A sensor cable ends in a crimped RJ45 plug that people pull out by hand, among other plugs. The plug needs a grip, and the cable needs protection from sharp bending where it leaves the crimp.

Distances run back from the front of the plug's body; heights are from the cable's axis.

- Plug: 11.68 mm wide, 8 mm high at the rear, centred on the axis, ending at 21.5 mm.
- A window in its underside, 9 mm wide, 2.5 mm long and 1 mm deep, is centred at 17 mm.
- Latch on top: its tail is 3.25 mm wide, ends at 14 mm and must be free to press down.
- Cable jacket: 3.5 mm, PVC.
- The jack needs the first 10 mm clear.
- Neighbouring ports are 16 mm apart, centre to centre.
- Pull: 20 N between plug and cable or grip.
- Indoors, -15 to 65 °C. Yearly need: 30,000.

I mould this in soft, plasticised PVC straight over the crimped plug and jacket. It then fits both without gaps, and needs no separate fitting step. The plug and cable run through the tool and keep the PVC from shrinking.

The block starts at 12 mm, clear of the jack, and is 14 x 10 mm. That leaves 2 mm between neighbours and about 1 mm of PVC round the plug. PVC fills the window in the underside and keys the boot on: 20 N over 9 x 2.5 mm is 0.9 MPa in shear.

A notch 6.5 mm wide runs back to 17 mm, 3 mm past the latch's tail, so a finger can press it. A shallow groove across the top lies behind it.

From 29.5 to 39.5 mm the tail tapers from 11.5 x 8.5 to 7.6 x 6.3 mm, and its last 0.5 mm is bevelled. Five grooves, 0.8 mm deep in its sides, make it bend gradually with the cable. They open along the mould's pull.

The model, in CadQuery:

```python
"""Boot."""

from math import radians, tan
import cadquery as cq

DRAFT = 2
PLUG_WIDTH, PLUG_HEIGHT, PLUG_REAR_HEIGHT, PLUG_LENGTH = 11.68, 6.6, 8, 21.5
NOSE, STEP_Y, CHANNEL_Z = 1.3, 9.5, 1.2
LATCH_WIDTH = 6.1
LATCH_THICK = 0.8
PLUG_BOTTOM = -PLUG_REAR_HEIGHT / 2
PLUG_TOP = PLUG_BOTTOM + PLUG_HEIGHT
LATCH_Z = CHANNEL_Z + 0.5
BOOT_Y, BLOCK_END, TAIL_Y, BOOT_END = 12, 25.5, 29.5, 40
BOOT_WIDTH, BOOT_HEIGHT, BOOT_R = 14, 10, 1
TAIL_ROOT, TAIL_TIP = (11.5, 8.5, 1.2), (7.4, 6.2, 1.6)  # width, height, corner
GROOVES, GROOVE_PITCH, GROOVE_DEPTH = 5, 2, 0.8
LATCH_NOTCH, GRIP_LENGTH, GRIP_WIDTH, GRIP_DEPTH = 5, 9, 1.2, 0.6
CABLE_D = 3.5


def plug_body():
    """The plug without its latch, slots and bores: what the boot is moulded over."""
    rear_top, notch_end = -PLUG_BOTTOM, BOOT_Y + LATCH_NOTCH
    body = (
        cq.Workplane("YZ")
        .polyline([(0, PLUG_BOTTOM), (PLUG_LENGTH, PLUG_BOTTOM), (PLUG_LENGTH, rear_top), (STEP_Y + 1, rear_top), (STEP_Y, PLUG_TOP), (0, PLUG_TOP)])
        .close()
        .extrude(PLUG_WIDTH / 2, both=True)
    )
    body = body.edges("|Z").edges("<Y").fillet(0.6)
    body = body.edges("|Y").edges(">Z").fillet(1.2)
    # The channel that the latch sinks into
    channel = (
        cq.Workplane("YZ")
        .polyline([(0, CHANNEL_Z), (STEP_Y, CHANNEL_Z), (notch_end, rear_top), (0, rear_top)])
        .close()
        .extrude(LATCH_WIDTH / 2 + 0.2, both=True)
    )
    # The window of the jacket's crimp bar keys the boot on
    window = cq.Workplane("XY", origin=(0, notch_end, PLUG_BOTTOM)).box(9, 2.5, 2)
    # The nose, root of the latch, is all that stands ahead of the standard's flat front; the front's small corner steps are left out
    nose = (
        cq.Workplane("YZ")
        .polyline([(0, -NOSE), (0, LATCH_Z + LATCH_THICK), (-NOSE, LATCH_Z + LATCH_THICK / 2), (-NOSE, 0)])
        .close()
        .extrude(LATCH_WIDTH / 2, both=True)
        .edges("|X")
        .edges("<Y")
        .fillet(1)
    )
    return body.cut(channel).cut(window).union(nose)


def boot_rows():
    """(y, width, height, corner) along the boot: block, shoulder, and the tail with grooves in its sides."""
    def tail(y, cut=0, top_cut=0):
        width, height, corner = (a + (b - a) * (y - TAIL_Y) / (BOOT_END - TAIL_Y) for a, b in zip(TAIL_ROOT, TAIL_TIP))
        return y, width - 2 * cut, height - 2 * top_cut, corner + cut / 2

    rows = [(BOOT_Y, BOOT_WIDTH - 0.4, BOOT_HEIGHT - 0.4, BOOT_R), (BOOT_Y + 0.4, BOOT_WIDTH, BOOT_HEIGHT, BOOT_R), (BLOCK_END, BOOT_WIDTH, BOOT_HEIGHT, BOOT_R)]
    for y in (TAIL_Y + i * GROOVE_PITCH for i in range(GROOVES)):
        cuts = GROOVE_DEPTH, GROOVE_DEPTH / 2 if y == TAIL_Y else 0  # the first groove runs all round
        rows += [tail(y), tail(y + 0.25, *cuts), tail(y + 0.85, *cuts), tail(y + 1.1)]
    return rows + [tail(BOOT_END - 0.5), tail(BOOT_END, 0.4, 0.4)]


sections = []
for y, width, height, corner in boot_rows():
    x, z = width / 2, height / 2
    top = x - z * tan(radians(DRAFT))
    section = (
        cq.Sketch()
        .polygon([(x, 0), (top, z), (-top, z), (-x, 0), (-top, -z), (top, -z), (x, 0)])
        .vertices(">Y or <Y")
        .fillet(corner)
        .reset()
    )
    sections.append(section.moved(cq.Location(cq.Vector(0, 0, -y))))

boot = cq.Workplane("XZ").placeSketch(*sections).loft(ruled=True).cut(plug_body())

# Room for the latch's tail, and the thumb groove behind it
spread = 2 * BOOT_HEIGHT * tan(radians(1))
latch_room = (
    cq.Workplane("XY", origin=(0, BOOT_Y, CHANNEL_Z))
    .rect(LATCH_WIDTH + 0.4, 2 * LATCH_NOTCH)
    .workplane(offset=BOOT_HEIGHT)
    .rect(LATCH_WIDTH + 0.4 + spread, 2 * LATCH_NOTCH + spread)
    .loft(ruled=True)
)
grip = (
    cq.Workplane("XY", origin=(0, BLOCK_END - 1, BOOT_HEIGHT / 2))
    .workplane(invert=True)
    .placeSketch(cq.Sketch().rect(GRIP_LENGTH, GRIP_WIDTH).vertices().fillet(0.3).reset())
    .extrude(GRIP_DEPTH, taper=10)
)
cable = cq.Workplane("XZ", origin=(0, PLUG_LENGTH, 0)).circle(CABLE_D / 2).extrude(PLUG_LENGTH - BOOT_END)

result = boot.cut(latch_room).cut(grip).cut(cable)
```
